This is the cross beam of a pipetting robot's gantry, 150 a year. A carriage with two heads runs along it, and tips must land within 0.5 mm.

Datum: the beam's centre, in mm.

- End plates: 820 apart, each with two M5 screws, 8 behind the centre and 41 above and below.
- Two profile rails, 15 wide and 720 long, one on top and one underneath, with their feet 92 apart; M3 screws every 40.
- Front, 18 ahead of the centre: end brackets, M4 at ±397 along and ±41 up; a cover, M3 every 120 from the middle to ±360, at ±41 up.
- Rear: a belt idler's slide, M4 at 346 and 359 to the right, 39.6 up.
- The carriage's yoke passes 20 behind the centre.

One head presses with 80 N. Its tip cones are 81 in front of the beam's centre and up to 277 below it, so the beam is twisted as well as bent. Ethanol vapour and drips reach it.

The beam must resist twist as much as bending, so it is a closed box, 36 x 92 mm. It is sawn from extruded 6063 to 820 mm; the rail seats are milled, and it is anodised.

At mid-span, 80 N bends it by 80 x 820³ / (48 x 69 000 x 1.53 million) = 0.009 mm. The twist of 80 x 81 = 6500 N mm moves the lowered cones by about 0.02 mm. With one side wall missing, the section would be about 27 times softer in twist, and the cones would shift by nearly 0.6 mm.

The side walls are 5 mm thick, the top and bottom ones 10 mm. The thick walls carry all the threads: the rails' M3 screws get 10 mm, and the end plates' M5 screws run 17 mm deep along the wall. The screws at the front and rear also enter these walls edge-on, so none has to hold in 5 mm.

The rear face lies 18 mm behind the centre and clears the yoke by 2 mm.

The model, in CadQuery:

```python
"""Beam."""

import math
import cadquery as cq

SIDES = (-1, 1)
INNER, PLATE = 434, 8
RAIL_15 = dict(w=15, h=10, pitch=40, top=16, gap=4, wide=32, long=58.8, holes=25, deep=4)  # miniature profile rails, long carriages
X_RAIL_L = 720
END_X = INNER - RAIL_15["top"] - PLATE
BEAM_Y, BEAM_Z, BEAM_W, BEAM_H, BEAM_ROW, BRACKET_W = 506, 591, 36, 92, 41, 26
BRACKET_X = END_X - BRACKET_W / 2
SHELF_Z = BEAM_H / 2 + RAIL_15["top"]
COVER_HOLES = [(120 * i, s * BEAM_ROW) for i in range(-3, 4) for s in SIDES]
BEAM_ENDS = [(BEAM_Y + 8, BEAM_Z + s * BEAM_ROW) for s in SIDES]
BELT_LEAD = 40
CLAMP_REACH = 20
PITCH_R = BELT_LEAD / math.tau
X_PULLEY_X = 375
X_CLAMP_Z = BEAM_Z + SHELF_Z + PLATE / 2
X_BELT_Z = X_CLAMP_Z - CLAMP_REACH - PITCH_R
TENSION_SLOTS = [(-29, 0), (-16, 0)]


def rail_holes(rail, length):
    n = int((length - 12) // rail["pitch"]) + 1
    return [rail["pitch"] * (k - (n - 1) / 2) for k in range(n)]


BEAM_VOID = (BEAM_W - 10, BEAM_H - 20, 3)

void_w, void_h, void_r = BEAM_VOID
void = cq.Workplane("XY").box(2 * END_X, void_w, void_h).edges("|X").fillet(void_r)
beam = cq.Workplane("XY").box(2 * END_X, BEAM_W, BEAM_H).cut(void)

# rail screws, top and bottom
for s in SIDES:
    beam = beam.cut(
        cq.Workplane("XY", origin=(0, 0, s * BEAM_H / 2))
        .pushPoints([(x, 0) for x in rail_holes(RAIL_15, X_RAIL_L)])
        .circle(3 / 2)
        .extrude(-s * 10)
    )

# cover and bracket screws in the front
front = cq.Workplane("XZ", origin=(0, -BEAM_W / 2, 0))
beam = beam.cut(front.pushPoints(COVER_HOLES).circle(3 / 2).extrude(-9))
beam = beam.cut(front.rarray(2 * BRACKET_X, 2 * BEAM_ROW, 2, 2).circle(4 / 2).extrude(-12))

# screws in the two ends
for s in SIDES:
    beam = beam.cut(
        cq.Workplane("YZ", origin=(s * END_X, 0, 0))
        .pushPoints([(y - BEAM_Y, z - BEAM_Z) for y, z in BEAM_ENDS])
        .circle(5 / 2)
        .extrude(-s * 17)
    )

# belt tension screws in the back
beam = beam.cut(
    cq.Workplane("XZ", origin=(0, BEAM_W / 2, 0))
    .pushPoints([(X_PULLEY_X + x, X_BELT_Z - BEAM_Z) for x, y in TENSION_SLOTS])
    .circle(4 / 2)
    .extrude(12)
)

result = beam
```
